- This part joins a screwdriver's clamp to the carriage of a vertical miniature rail. Datum: the centre of the carriage's mounting face, z up.
- Carriage: 27 mm wide and 34.7 mm long, with four M3 threads 3.5 mm deep, 20 mm apart across and 15 mm along.
- The rail's top lies 5 mm behind the mounting face and continues below the carriage.
- Clamp: its back face stands 8.5 mm in front of the datum and its top edge is at z = −14. It takes two M4 screws at ±10 mm and two Ø4 mm dowels at ±4 mm across, all at z = −28.3.
- A standoff with a 6 mm long M3 stud stands on top at z = 18, 4.3 mm in front of the datum face. It limits the stroke.
- Loads: 1.2 N m of screwdriver torque and about 50 N along the rail.
- 3,000 a year, indoors.

A flat plate does this job, sawn from 31.75 × 9.5 mm 6061 bar, milled and anodised. The bar's width and thickness stay as bought.

A groove 1 mm deep and 27.15 mm wide runs down the back. It fits over the carriage with 0.15 mm of play and brings the clamp face to 8.5 mm. On the carriage's 21.7 mm long steel block that play lets the plate turn by 0.4° either way, so one wall of the groove is held against the carriage while the screws are tightened. That squares the plate to the rail.

The carriage screws sit in counterbores 3.5 mm deep. That leaves 5 mm under the heads, so an M3 × 8 enters the carriage by 3 mm and cannot bottom in its 3.5 mm thread. These screws lie above the clamp's top edge, so the plate comes off the rail with the clamp still on it.

The clamp's M4 screws come from behind, below the carriage. Their 4 mm heads pass the rail with 1 mm to spare. Beside them the plain groove would lack room: a knurled M4 head may be 7.22 mm across and then reaches 13.61 mm from the middle, but the wall stands at 13.58 mm. In its 4.5 mm hole the screw can also shift by 0.25 mm, which takes the head to 13.86 mm. So each M4 hole has a spot face 8 mm across, level with the groove's floor, which reaches 14 mm. It cuts 0.4 mm into the wall and leaves 1.9 mm of it. Two reamed holes for dowels set the clamp's position, so the screws only have to pull. A threaded hole in the top edge takes the standoff.

The part in build123d (millimetres):

```python
"""Carriage plate. The brief's datum lies at x = 152.14, y = 0, z = 39; +x points to the clamp."""

import math
from types import SimpleNamespace
from build123d import *

INCH = 25.4
METRIC = {m: SimpleNamespace(pitch=p, clear=c, head=h, key=k, flats=f, high=t) for m, p, c, h, k, f, t in (
    (2, 0.4, 2.4, 3.8, 1.5, 4, 1.4), (3, 0.5, 3.4, 5.5, 2.5, 5.5, 2), (4, 0.7, 4.5, 7, 3, 7, 2.8),
    (5, 0.8, 5.5, 8.5, 4, 8, 3.5), (6, 1, 6.6, 10, 5, 10, 4), (8, 1.25, 8.5, 13, 6, 13, 5.3))}
ARM = (132, 1.5 * INCH, 10)
SCREW_PAIR = (-10, 10)
DOWEL_PAIR = (-4, 4)
BRACKET_DOWEL = (4, 12)
END_THREAD = 9.5
UPRIGHT_T = 5 / 16 * INCH
FRONT = ARM[0] + UPRIGHT_T
CARRIAGE = SimpleNamespace(long=34.7, block=21.7, wide=27, high=13, gap=3, holes=(20, 15), thread=3.5)
RAIL_GROOVE = 0.8
RAIL_X = FRONT - RAIL_GROOVE
CARRIAGE_X = RAIL_X + CARRIAGE.high
CARRIAGE_Z = 39
SADDLE = (1.25 * INCH, 3 / 8 * INCH)  # the carriage plate: wide, thick
SADDLE_TOP = 57
SADDLE_RECESS = 1
SADDLE_PLAY = 0.15  # of the carriage in that recess
SADDLE_SINK = (6, 3.5)  # counterbores
SADDLE_SPOT = 8  # spot faces for the heads of the clamp's screws
CLAMP_X = CARRIAGE_X - SADDLE_RECESS + SADDLE[1]
SLIDE_X = (CARRIAGE_X + CLAMP_X) / 2
CLAMP_Z = (25 - 9 / 8 * INCH, 25)
CLAMP_MIDDLE = sum(CLAMP_Z) / 2


def broken(profile):
    """A closed profile of (diameter, z) or (diameter, z, chamfer) as (radius, z), with its chamfers cut."""
    corners, points = [Vector(p[0] / 2, p[1]) for p in profile], []
    for k, (p, here) in enumerate(zip(profile, corners)):
        sides = (corners[k - 1], corners[(k + 1) % len(corners)])
        points += [here + (side - here).normalized() * p[2] for side in sides] if len(p) > 2 else [here]
    return [(p.X, p.Y) for p in points]


def turned(profile, blends=()):
    """Blends round square corners of the profile: (diameter, z, radius)."""
    with BuildPart() as piece:
        with BuildSketch(Plane.XZ) as section:
            with BuildLine():
                Polyline(*broken(profile), close=True)
            make_face()
            for d, z, radius in blends:
                fillet(section.vertices().sort_by_distance((d / 2, z))[0], radius)
        revolve(axis=Axis.Z)
    return piece.part


def drill_depth(m, thread):
    return thread + 2 * METRIC[m].pitch


def tapped(m, thread):
    core, depth = m - METRIC[m].pitch, drill_depth(m, thread)
    return turned([(0, 1), (m, 1), (m, -thread), (core, -thread), (core, -depth), (0, -depth - core / 2 * math.tan(math.radians(20)))])


def carriage_holes():
    across, along = CARRIAGE.holes
    return [(y * across / 2, CARRIAGE_Z + z * along / 2) for y in (-1, 1) for z in (-1, 1)]


(wide, thick), low = SADDLE, CLAMP_Z[0]
with BuildPart() as piece:
    with BuildSketch(Plane.XY.offset(low)):
        with Locations((CLAMP_X - thick, 0)):
            Rectangle(thick, wide, align=(Align.MIN, Align.CENTER))
            Rectangle(SADDLE_RECESS, CARRIAGE.wide + SADDLE_PLAY, align=(Align.MIN, Align.CENTER), mode=Mode.SUBTRACT)
    extrude(amount=SADDLE_TOP - low)
    with Locations(Plane.YZ.offset(CARRIAGE_X)):  # level with the groove's floor, and into its walls
        with Locations(*[(y, CLAMP_MIDDLE) for y in SCREW_PAIR]):
            Cylinder(SADDLE_SPOT / 2, 2 * SADDLE_RECESS, align=(Align.CENTER, Align.CENTER, Align.MAX), mode=Mode.SUBTRACT)
    with Locations(Plane.YZ.offset(CLAMP_X)):
        with Locations(*carriage_holes()):
            CounterBoreHole(METRIC[3].clear / 2, SADDLE_SINK[0] / 2, SADDLE_SINK[1])
        for d, pair in ((METRIC[4].clear, SCREW_PAIR), (BRACKET_DOWEL[0], DOWEL_PAIR)):
            with Locations(*[(y, CLAMP_MIDDLE) for y in pair]):
                Hole(d / 2)
    with Locations((SLIDE_X, 0, SADDLE_TOP)):
        add(tapped(3, END_THREAD), mode=Mode.SUBTRACT)

result = piece.part
```
